- Needed: 30,000 a year, one per tool. It presses two swinging jaws shut round a cable and lets them snap open.
- It sits outside a steel channel 22.8 mm wide, with outer bend radius 3.45 mm. Measure z from the channel's underside and x from the centre of its side windows.
- Windows: 8.4 mm diameter, one in each wall, at z 20.8.
- Jaw horns push outward between x -2.3 and 0. Shut, they stand 0.35 mm proud of the walls, at z 16.4 to 18. Open, they stand about 2 mm proud and 1 mm lower, and lean out by 8°.
- Floor: a 2.2 mm hole at x -5.5; a tenon's slot begins at x 0.
- The channel's bends end at x 1.9. From x 3.9 on, each wall runs down flat to z 0.6, outside the line of the bend.
- Two 3 mm pins in the walls at x 2.4, z 12.5 must not drift out.
- Exposed to damp and pouch wear.

One U-shaped strip serves both jaws. It is stamped and formed from 0.38 mm spring steel and blackened.

The legs follow the channel's outside. With the jaws open, the horns' lower corners push each leg out 1.9 mm, 12.4 mm above the bend. With the bend taken as rigid, 3 × 206,000 × 0.38 × 1.9 / (2 × 12.4²) gives about 1,450 MPa, to be tested. That calls for hard strip; the bend yields a little and lowers it. Because the shut horns already lift the legs 0.35 mm, the jaws are never slack.

The strip is 8.2 mm wide, so it also covers the two wall pins. At that width all round it could not seat, though: its edge would reach x 4.1, and its bends would run 0.2 mm into the flat feet of the walls, which begin at x 3.9. So that edge is cut back to x 3.7 under the floor, round both bends and up to z 8, with a 2 mm radius where it widens again below the pins. This makes the legs 5% narrower at the bend and raises the stress there by about 1%, to some 1,465 MPa. Above z 20 each leg bends inward by 30° and, with the jaws shut, its tips enter the window, which keeps the leg in line. With the jaws open, the tips move out 1.9 × (1 + 1.5 × 7.1 / 12.4), about 3.5 mm, and reach only 1.4 mm in, so they leave the window. Then only the rivet's grip keeps the legs in line; that the tips always find the window again is to be tested. The tips are forked by a vee whose root is at about z 18, so the horns bear on solid strip.

A rounded tab carries the 2.2 mm rivet hole to x -5.5, clear of the tenon's slot.

CAD program (OpenSCAD, mm):

```openscad
// Jaw spring.

$fn = 96;

WIDTH = 22.8;
FRAME_T = 1.9;
FRAME_BEND = 1.55;
HALF = WIDTH / 2;
BEND_Z = FRAME_T + FRAME_BEND;
PLAY = 0.2;  // of the rivet in its hole
STRIP_T = 0.38;
STRIP_W = 8.2;
PRONG_Z = 20;
PRONG_L = 2.4;
PRONG_ANGLE = 30;
PRONG_BEND = 1.6;
VEE_Z = 17.8;
TAB_X = -5.5;
TAB_R = 4;
TAB_RIVET = 2;
// The edge beside the flat feet of the walls, which begin at x 3.9
RELIEF_X = 3.7;
RELIEF_Z = 8;
RELIEF_R = 2;

knee_r = PRONG_BEND + STRIP_T / 2;
prong_top = PRONG_Z + knee_r * sin(PRONG_ANGLE) + PRONG_L * cos(PRONG_ANGLE);
eps = 0.01;

// Points of an arc, from one angle to another
function arc(centre, r, from, to) =
    let (n = max(1, ceil(abs(to - from) * $fn / 360)))
    [for (i = [0:n]) let (a = from + (to - from) * i / n) centre + r * [cos(a), sin(a)]];

// The corner p between its neighbours a and b, rounded to radius r
function corner(a, p, b, r) =
    r == 0 ? [p] :
    let (
        u = (a - p) / norm(a - p),
        v = (b - p) / norm(b - p),
        half = acos(u * v) / 2,
        centre = p + (u + v) / norm(u + v) * r / sin(half),
        start = p + u * r / tan(half) - centre,
        from = atan2(start[1], start[0])
    )
    arc(centre, r, from, from - sign(cross(u, v)) * (180 - 2 * half));

function rounded(points, radii) =
    let (n = len(points))
    [for (i = [0:n - 1])
        each corner(points[(i + n - 1) % n], points[i], points[(i + 1) % n], radii[i])];

// The jaw spring's leg, with the root of its vee at VEE_Z and its prongs ending at that height.
module fork(top) {
    side = STRIP_W / 2;
    half = [[side, -1], [side, VEE_Z + 1.5], [side - 0.7, top], [2.5, top]];
    points = concat(
        half,
        [[0, VEE_Z - 0.8]],
        [for (i = [len(half) - 1:-1:0]) [-half[i][0], half[i][1]]]
    );
    rotate([90, 0, 0])
        linear_extrude(2 * WIDTH, center = true)
            polygon(rounded(points, [0, 2, 0.25, 0.25, 0.6, 0.25, 0.25, 2, 0]));
}

// Half of the bent strip, with a rounded end on the prong
module half_strip() {
    bend = [HALF - BEND_Z, BEND_Z];
    knee = [HALF - PRONG_BEND, PRONG_Z];
    end = [
        knee[0] + knee_r * cos(PRONG_ANGLE) - PRONG_L * sin(PRONG_ANGLE),
        prong_top
    ];
    polygon(concat(
        [[0, -STRIP_T]],
        arc(bend, BEND_Z + STRIP_T, -90, 0),
        arc(knee, PRONG_BEND + STRIP_T, 0, PRONG_ANGLE),
        arc(end, STRIP_T / 2, PRONG_ANGLE, PRONG_ANGLE + 180),
        arc(knee, PRONG_BEND, PRONG_ANGLE, 0),
        arc(bend, BEND_Z, 0, -90),
        [[0, 0]]
    ));
}

module strip() {
    rotate([90, 0, 90])
        linear_extrude(STRIP_W + 2 * eps, center = true) {
            half_strip();
            mirror([1, 0]) half_strip();
        }
}

module tab() {
    translate([0, 0, -STRIP_T])
        linear_extrude(STRIP_T)
            difference() {
                hull() {
                    circle(TAB_R);
                    translate([TAB_X, 0]) circle(TAB_R);
                }
                translate([TAB_X, 0]) circle(d = TAB_RIVET + PLAY);
            }
}

// Cuts the edge back under the floor, round the bends and up to the pins
module relief() {
    rotate([90, 0, 0])
        linear_extrude(2 * WIDTH, center = true)
            polygon(concat(
                [[RELIEF_X, -1]],
                arc([RELIEF_X + RELIEF_R, RELIEF_Z], RELIEF_R, 180, 90),
                [[RELIEF_X + RELIEF_R, -1]]
            ));
}

difference() {
    union() {
        intersection() {
            strip();
            fork(prong_top);
        }
        tab();
    }
    relief();
}
```
